Behind the ball of a heavily loaded joint sits a bearing seat that springs press against it, so that wear never becomes play. Zero is the ball's centre, with z toward the leg.

- Ball: 120 mm, hardened and ground, swinging up to 25° and reversing constantly.
- The seat moves in a 134 mm bore and must find the ball's centre by itself.
- A disc spring, 125 mm across, pushes with 65 kN on the seat's back, at z = −49.
- A ledge at z = −49.3, open to 126 mm inside, catches the seat when a blow of up to 170 kN comes down the leg: 650 bar in the cylinder's cushion, on a ring of 2,610 mm² between bore and rod.
- A second seat begins at z = 8. Grease enters between the two, at z = −17.
- A nut in the ball's back, 68 mm across, is tightened through the middle.
- Quantity: 144 a year.

Slow swinging under constant pressure needs a metal that runs well on hard steel with grease, so the seat is phosphor bronze. It is turned and then lapped to its own ball.

The outside is 133.8 mm. The 0.2 mm of play lets the seat slide and settle on the ball rather than follow the bore. The hollow bears from z = −22 to −41. Less the grease groove that is about 3,400 mm², so the spring's 65 kN gives 19 MPa with the leg near its middle.

The back is flat. Its rim takes the spring, and just outside it a ring from 126 to 132.8 mm lands on the ledge. In the worst blow the spring carries about 70 of the 170 kN, and the ledge receives about 100 kN on 1,380 mm², or 72 MPa. Even cast phosphor bronze yields only at about 130 MPa, so the ledge leaves no mark. The spring's flat rim, 1 mm wide, presses harder: 70 kN on 390 mm², or 180 MPa. But so narrow a strip sinks into a thick back only at about 2.5 times the yield, or 325 MPa, so the back keeps its shape.

An 88 mm hole leaves the nut within reach. Four flutes lead grease from the wide end to a ring groove 2 mm wide, 7 mm in.

CAD program (build123d, mm):

```python
"""Inner seat."""

import math
from typing import NamedTuple
from build123d import *

X, Y, Z = Vector(1, 0, 0), Vector(0, 1, 0), Vector(0, 0, 1)
BALL_R = 60
NUT_ROOM_D = 70
SEAT_D, SEAT_PRESS, SEAT_NOSE_D = 128, 0.11, 117
SLIDE_D, SEAT_PLAY = 134, 0.2  # the flange's bore for the inner seat; its step down to the springs' room is the seat's stop
INNER_SEAT, OUTER_SEAT = (-22, -41, -49, -49), (8, 29.5, 27, 30)  # its wide end, the end of its hollow, its shoulder, its narrow end
GREASE_GROOVE, GREASE_WAYS, GREASE_WAY_D = (7, 2, 2), 4, 3.969  # from the seat's wide end, wide, deep
LEAD = 1


def polar(r, angle, z=0):
    return Vector(r * math.cos(math.radians(angle)), r * math.sin(math.radians(angle)), z)


def spot(at, z, x=None):
    """A place with its z along z, and its x as near to x as can be."""
    z = Vector(z).normalized()
    x = Vector(x) if x is not None else (X if abs(z.X) < 0.9 else Y)
    return Plane(Vector(at), x - z * x.dot(z), z).location


def outline(points, plane=Plane.XZ):
    """A sketch through points: by default the half section (radius, z) of a turned piece.
    A third number is the radius of the arc that arrives at its point."""
    with BuildSketch(plane) as sketch:
        with BuildLine():
            for a, b in zip(points, [*points[1:], points[0][:2]]):
                if len(b) == 3:
                    RadiusArc(a[:2], b[:2], b[2])
                elif math.dist(a[:2], b) > 1e-6:
                    Line(a[:2], b)
        make_face()
    return sketch.sketch


def groove(inner_d, outer_d, z0, z1):
    """The half section of a ring groove, to be revolved."""
    return outline([(inner_d / 2, z0), (outer_d / 2, z0), (outer_d / 2, z1), (inner_d / 2, z1)])


def on_ball(z, r=BALL_R):
    return math.sqrt(r * r - z * z), z


class Bore(NamedTuple):
    """A drilled hole. Where it is tapped, thread is (diameter, pitch, depth); tip is the drill's angle."""
    at: Vector
    way: Vector
    d: float
    depth: float
    thread: tuple = ()
    tip: int = 118

    def seat(self, sunk=0, x=None):
        """The place of a screw, plug or fitting in this hole."""
        return spot(self.at + self.way * sunk, -self.way, x)


def drilled(at, into, d, depth, tip=118):
    return Bore(Vector(at), Vector(into), d, depth, (), tip)


def drill(holes):
    """Cuts the holes from the part that is being built."""
    drills = []
    for hole in holes:
        r, lead = hole.d / 2, 2 if hole.thread else 0.5
        mouth = [(hole.thread[0] / 2, -lead), (hole.thread[0] / 2, min(hole.thread[2], hole.depth)), (r, min(hole.thread[2], hole.depth))] if hole.thread else [(r, -lead)]
        cone = r / math.tan(math.radians(hole.tip / 2)) if hole.tip < 180 else 0
        section = outline([(0, -lead), *mouth, (r, hole.depth), (0, hole.depth + cone)], Plane(spot(hole.at, hole.way) * Plane.XZ.location))
        drills.append(revolve(section, Axis(hole.at, hole.way), mode=Mode.PRIVATE))
    if drills:
        add(drills, mode=Mode.SUBTRACT)


SEATS = {"Inner seat": (SLIDE_D - SEAT_PLAY, *INNER_SEAT), "Outer seat": (SEAT_D + SEAT_PRESS, *OUTER_SEAT)}


def seat_section(name):
    """Outside and hollow of a bronze seat. The outer one has a nose that reaches past its shoulder, into the ring's mouth."""
    d, near, far, shoulder, end = SEATS[name]
    r, out, land = d / 2, math.copysign(LEAD / 2, far), on_ball(far)
    nose = [(SEAT_NOSE_D / 2, shoulder), (SEAT_NOSE_D / 2, end)] if end != shoulder else []
    return ([(r - LEAD / 2, near), (r, near + out), (r, shoulder - out), (r - LEAD / 2, shoulder), *nose],
            [(land[0], end), land, (*on_ball(near), math.copysign(BALL_R, far))])


def grease_ways(name):
    """A seat's ring groove, and the flutes that lead to it from the wide end."""
    (along, width, depth), near = GREASE_GROOVE, SEATS[name][1]
    out = math.copysign(1, near)
    r, z = on_ball(near + out * along)
    flutes = [drilled(polar(round(on_ball(near)[0]) - 1, k * 360 / GREASE_WAYS, near), Z * out, GREASE_WAY_D, along, 180) for k in range(GREASE_WAYS)]
    return (2 * round(r + depth), z - width / 2, z + width / 2), flutes


def sunk(holes):
    return [hole.seat(hole.depth) for hole in holes if hole.tip == 180]


name = "Inner seat"

(outside, inside), (ring, flutes) = seat_section(name), grease_ways(name)
with BuildPart() as part:
    revolve(outline(outside + inside))
    revolve(groove(NUT_ROOM_D, *ring), mode=Mode.SUBTRACT)
    drill(flutes)

result = part.part
```
